A patient stops the machine with a mouse-shaped hand switch. Design its lower half. Datum: the cord's end and the joint plane with the upper half, whose outline there is about 117 × 58 mm.

- Two microswitches (20 × 10 × 6.4 mm) stand upright, back to back and 14 mm apart, either side of the centreline. Their screw holes are 10 mm above the joint plane, at 20.25 and 29.75 mm from the cord's end. The screws are 2.2 × 13 tapping screws, driven from both sides.
- The upper half has screw bosses on the centreline. They end 17 mm above the joint plane at 62 mm, and 8 mm above it at 96 mm. Tapping screws of 2.9 × 9.5 come from below and must not stand out.

Each switch is pressed with 4 N or more. The unit gets dropped. 300 a year.

Ribs and tall hollow bosses on a curved outline would be slow to mill. This is a small part with a simple two-part mould, so moulded ABS pays even at 300 a year, and it survives drops.

The floor is 2.5 mm thick and follows the upper half's outline.

Two ribs, 4.6 mm thick and 12.5 high, stand across the centreline at the switches' holes. They are about 14 mm wide at screw height, so a switch lies against each end. One 1.8 mm hole through each rib serves both sides: a screw enters 13 - 6.4 = 6.6 mm, and two of them don't meet. These holes are drilled afterwards, which saves slides in the mould.

Solid ribs would be too thick for moulding: 4.6 / 2.5 = 1.84 times the floor, where about 0.6 is usual, so they would leave sink marks on the underside. Each rib is therefore cored from below with a slot 1.8 mm wide and 11.4 mm long at its mouth, which ends 7.5 mm above the joint plane. That leaves walls of 1.4 mm at the floor, 0.56 times its thickness, and 1.6 mm under the screw hole. The block round each hole is still 4.6 mm thick, but if it sinks, that is hidden inside the hand switch.

Two bosses rise to 17 and 8 mm and meet those of the upper half. They are hollow from below, so the screw heads sink in, and 2.5 mm of plastic remains under each head. Bosses have 1 degree of draft, ribs and their slots 0.6.

The part in CadQuery (millimetres):

```python
"""Hand switch sole."""

import math
import cadquery as cq

SWITCH_HOLES = 9.5
PENDANT_ROWS = [(0, 23, 17), (8, 25.5, 20.5), (22, 27, 25), (40, 28.5, 29.5), (58, 29, 31), (76, 28, 29), (92, 24.5, 24), (104, 19, 17.5), (112, 12.5, 11.5), (117, 6, 7)]
SOLE_T = 2.5
DRAFT = 1
PENDANT_SCREWS = [(62, 0, 17), (96, 0, 8)]
PENDANT_SWITCH, PENDANT_RIB, SWITCH_PILOT = (25, 10), 14, 1.8
PENDANT_L = PENDANT_ROWS[-1][0]


def polar(radius, angle):
    return radius * math.cos(math.radians(angle)), radius * math.sin(math.radians(angle))


def pendant_arch(x, half, high, floor):
    """A full, rounded arch across the hand switch."""
    points = [(x, half * math.copysign(abs(c) ** 0.6, c), floor + (high - floor) * abs(s) ** 0.6) for c, s in (polar(1, a) for a in (0, 14, 32, 58, 90, 122, 148, 166))]
    points.append((x, -half, floor))
    lean = math.tan(math.radians(1.5 * DRAFT))
    arch = cq.Edge.makeSpline([cq.Vector(*p) for p in points], tangents=[cq.Vector(0, -lean, 1), cq.Vector(0, -lean, -1)])
    base = cq.Edge.makeLine(cq.Vector(x, -half, floor), cq.Vector(x, half, floor))
    return cq.Wire.assembleEdges([arch, base])


def pendant_body():
    loft = cq.Solid.makeLoft([pendant_arch(x, half, high, -2) for x, half, high in PENDANT_ROWS])
    room = cq.Workplane("XY").box(PENDANT_L - 0.4, 80, 40, centered=(False, True, False)).translate((0.2, 0, 0))
    return cq.Workplane(obj=loft).intersect(room)


def drafted(radius, height, position):
    """A boss that narrows upward from the given position."""
    return cq.Workplane(obj=cq.Solid.makeCone(radius, radius - height * math.tan(math.radians(DRAFT)), height, cq.Vector(*position)))


SOLE_HOLES = [PENDANT_SWITCH[0] + side * SWITCH_HOLES / 2 for side in (-1, 1)]


def sole_moulding():
    outline = pendant_body().faces("<Z").val()
    sole = cq.Workplane(obj=cq.Solid.extrudeLinear(outline, cq.Vector(0, 0, -SOLE_T)))
    for x, y, z in PENDANT_SCREWS:
        sole = sole.union(drafted(5.2, z + SOLE_T, (x, y, -SOLE_T)))
        sole = sole.cut(drafted(3.4, z, (x, y, -SOLE_T)))
        sole = sole.cut(cq.Workplane("XY", origin=(x, y, -SOLE_T)).circle(3.3 / 2).extrude(z + SOLE_T))

    # a switch is screwed to each end of these ribs
    for x in SOLE_HOLES:
        rib = cq.Workplane("XY", origin=(x, 0, 0)).rect(4.6, PENDANT_RIB + 0.2).extrude(PENDANT_SWITCH[1] + 2.5, taper=0.6)
        sole = sole.union(rib)

    # cores the ribs, against sink marks
    for x in SOLE_HOLES:
        core = cq.Workplane("XY", origin=(x, 0, -SOLE_T)).rect(1.8, 11.4).extrude(SOLE_T + PENDANT_SWITCH[1] - 2.5, taper=0.6)
        sole = sole.cut(core)
    return sole


pilots = (
    cq.Workplane("XZ", origin=(0, -PENDANT_RIB / 2, 0))
    .pushPoints([(x, PENDANT_SWITCH[1]) for x in SOLE_HOLES])
    .circle(SWITCH_PILOT / 2)
    .extrude(-(PENDANT_RIB + 1))
)

result = sole_moulding().cut(pilots)
```
